The robot's washable cloth needs a layer that holds it to its frame and lets go by hand. The cloth is 2 mm thick, will be sewn to this layer and cut to your outline. The frame's face lies 3 mm off the glass. It has twelve hook strips, 38 × 11 mm, standing 0.4 mm proud: three along each side, 116 mm out from the centre, at −83, 0 and +83 mm. The frame measures 262 mm in x and 257 mm in y. Its central opening, 179 mm in x and 147 mm in y, must stay clear for air. Round posts, 20.4 mm across, stand at (±124, ±124) and can move 3 mm inward along y. Wet wiping drags with 11 N. Expect frequent machine washing, and 150,000 a year.

Hook strips ask for a looped fabric. One millimetre of loop velour fills the space between cloth and frame, and the hooks sink into it. The drag of 11 N over twelve strips of 418 mm² is only 2.2 kPa in shear, so grip is ample and the pad still peels off by hand.

A flat sheet of this size is cut on a steel-rule die, which makes the outline and the opening in one stroke.

The outline is 250 mm square, so it reaches 3.5 mm past the outer edge of the strips. The opening matches the frame's and leaves bands 35.5 mm wide at the sides and 51.5 mm at the ends.

Each corner is cut to a radius of 15.8 mm about the post. That leaves 5.6 mm at rest and 2.6 mm when the post moves in. The remaining corners are rounded to 3 mm, so that none is sharp. That is too tight to sew in one run: a seam 3 mm in from the edge has no radius left at the outer corners, so the machine stops there and the pad is turned on the needle.

The part in build123d (millimetres):

```python
"""Pad backing; z = 0 is its side on the cloth, 2 mm off the glass."""

from build123d import *

POST_AT = 124.0
FRAME_Z = 3.0
FRAME_OPENING = (179.0, 147.0)
FRAME_RELIEF = (13.8, 20.0)
PAD_HALF, PAD_T = 125.0, 2.0


def pad_outline():
    with BuildSketch() as outline:
        Rectangle(2 * PAD_HALF, 2 * PAD_HALF)
        with GridLocations(2 * POST_AT, 2 * POST_AT, 2, 2):
            Circle(FRAME_RELIEF[0] + 2, mode=Mode.SUBTRACT)
        fillet(outline.vertices(), 3)
        RectangleRounded(*FRAME_OPENING, 3, mode=Mode.SUBTRACT)
    return outline.sketch


outline = pad_outline()
thickness = FRAME_Z - PAD_T

with BuildPart() as piece:
    extrude(outline, amount=thickness)

result = piece.part
```
